A small gearmotor drives a seed meter through a toothed belt, and needs a mount on a 3 mm aluminium shelf. Datum: the shelf's top, right under the gearbox's front face.

The motor lies level, its axis 15 mm up, and dips 3 mm into a slot in the shelf. The gearbox is 36 mm across and 39.5 long, with a 22 × 2.5 pilot and four M3 threads on a 28 mm circle. A coupling, 18 mm across, starts 6 mm in front of the face. M5 threads wait in the shelf's rail, 28 and 42 mm behind the face and 52 mm to the belt's side. The motor must shift 4 mm either way, toward those threads or away, to tension the belt.

Belt pull reaches the mount as up to 90 N, square to the motor's axis and 44 degrees upward, with 3 N m of reaction torque. Keep within 100 mm of height and 30 mm on the side away from the belt. It's dusty there. Two a year.

Belt pull and torque both act square to the motor's axis. Printed in PETG on its front face, the mount has its layers in that same plane, so both loads act mainly along them. At two a year a print also needs no tooling.

The front wall is 5 mm thick, which leaves 1 mm to the coupling. Its 22.2 mm bore centres the gearbox on the pilot. The M3 holes are 3.6, loose enough not to fight it.

Behind the wall a saddle bored to 36.6 surrounds gearbox and motor for 50 mm, open below where the motor dips into the shelf. It joins a 9 mm foot that reaches 64 mm to the belt's side. Two slots there, 5.5 wide, give the M5 screws 4 mm of travel each way, so the whole mount slides to tension the belt. The wall rises to 66 mm and slopes down toward the foot.

The part in build123d (millimetres):

```python
"""Rear motor mount."""

import math
from build123d import *

X = Vector(1, 0, 0)
Z = Vector(0, 0, 1)
CLEAR = {3: 3.4, 4: 4.5, 5: 5.5, 6: 6.6, 12: 12.5}  # clearance holes by thread
BAR = 20
HALF = 10
SHEET = 3  # decks, shelves and acrylic
CROSS_L = 500
BASE_Z = 240
ROOF_Z = BASE_Z + CROSS_L + BAR
DECK_POST_L = 110
DECK_Z = BASE_Z + DECK_POST_L + BAR
BAY_TOP, DECK_TOP, ROOF_TOP = (z + HALF + SHEET for z in (BASE_Z, DECK_Z, ROOF_Z))
SHELF_RAILS = (-60, 80)
METERS = {"front": (79, -120), "rear": (-146, 200)}
SHAFT_H = 52
SHAFT_Z = DECK_TOP + SHAFT_H
BELT_SPAN = {"front": 189.57, "rear": 239.66}
DRIVE_H = 15
DRIVE_Z = BAY_TOP + DRIVE_H
MOTOR_Y = {end: METERS[end][1] + way * math.sqrt(BELT_SPAN[end] ** 2 - (SHAFT_Z - DRIVE_Z) ** 2) for end, way in (("front", 1), ("rear", -1))}
MOTOR_X = {"front": 143, "rear": 188}
MOTOR_BOLT_R = 14
MOTOR_WALL = 5
MOTOR_SCREW_HOLE = 3.6  # M3, ISO 273 coarse: the pilot alone centres the gearbox
MOUNT_FEET = {end: [(MOTOR_X[end] - x, y) for x in (28, 42)] for end, y in zip(METERS, SHELF_RAILS)}
DRIVE_WALL_H, MOUNT_FOOT_T, BELT_TAKE_UP = 66, 9, 4  # each motor slides so far either way


def boss(start, way, d, length, mode=Mode.ADD):
    with Locations(Plane(start, z_dir=way)):
        Cylinder(d / 2, length, align=(Align.CENTER, Align.CENTER, Align.MIN), mode=mode)


def bore(start, way, d, length):
    boss(start, way, d, length, Mode.SUBTRACT)


def holes(spots, d):
    with Locations(*spots):
        Circle(d / 2, mode=Mode.SUBTRACT)


def polar(r, angles):
    return [(r * math.cos(math.radians(a)), r * math.sin(math.radians(a))) for a in angles]


def spaced(count, first=0):
    return [first + k * 360 / count for k in range(count)]


def outline(corners, r=0):
    """A face through corners (x, y) or (x, y, radius); r rounds those that give no radius."""
    points, runs, edges = [Vector(c[0], c[1]) for c in corners], [], []
    for k, p in enumerate(points):
        radius = corners[k][2] if len(corners[k]) > 2 else r
        a, b = (points[k - 1] - p).normalized(), (points[(k + 1) % len(points)] - p).normalized()
        half = math.radians(a.get_angle(b)) / 2
        runs.append((p + a * radius / math.tan(half), p + (a + b).normalized() * radius * (1 / math.sin(half) - 1), p + b * radius / math.tan(half)))
    for before, run in zip(runs[-1:] + runs, runs):
        if (run[0] - before[2]).length > 1e-6:
            edges.append(Edge.make_line(before[2], run[0]))
        if (run[2] - run[0]).length > 1e-6:
            edges.append(Edge.make_three_point_arc(*run))
    face = Face(Wire(edges))
    return face if face.normal_at().Z > 0 else -face


def motor_screws():
    return polar(MOTOR_BOLT_R, spaced(4, 45))


def drive_wall(rail, height):
    """Half the width at the shaft and the toe beyond the rail, both toward the rail, and the outline of an upright wall."""
    half, toe = math.copysign(21, rail), rail + math.copysign(12, rail)
    return half, toe, Plane.YZ * outline([(-half, 0), (toe, 0), (toe, 12), (half / 2, height, 12), (-half, height, 12)])


def take_up_slots(bolts):
    with BuildSketch(mode=Mode.PRIVATE) as slots:
        with Locations(*bolts):
            SlotCenterToCenter(2 * BELT_TAKE_UP, CLEAR[5], rotation=90)
    extrude(slots.sketch, amount=MOUNT_FOOT_T, mode=Mode.SUBTRACT)


end = "rear"
height = DRIVE_WALL_H

bolts = [(x - MOTOR_X[end], y - MOTOR_Y[end]) for x, y in MOUNT_FEET[end]]
back, rail = bolts[-1]
half, toe, wall = drive_wall(rail, height)
with BuildPart() as mount:
    extrude(wall, amount=MOTOR_WALL)
    with BuildSketch(Plane.YZ):  # foot, and a saddle round the gearbox
        add(outline([(-half, 0), (toe, 0), (toe, MOUNT_FOOT_T), (half, MOUNT_FOOT_T), (half, 38, 14), (-half, 38, 14)]))
        holes([(0, DRIVE_H)], 36.6)
        Rectangle(30, 2 * DRIVE_H, mode=Mode.SUBTRACT)
    extrude(amount=back - 8)
    bore(Z * DRIVE_H, X, 22.2, MOTOR_WALL)
    for y, z in motor_screws():
        bore((0, y, DRIVE_H + z), X, MOTOR_SCREW_HOLE, MOTOR_WALL)
    take_up_slots(bolts)

result = mount.part
```
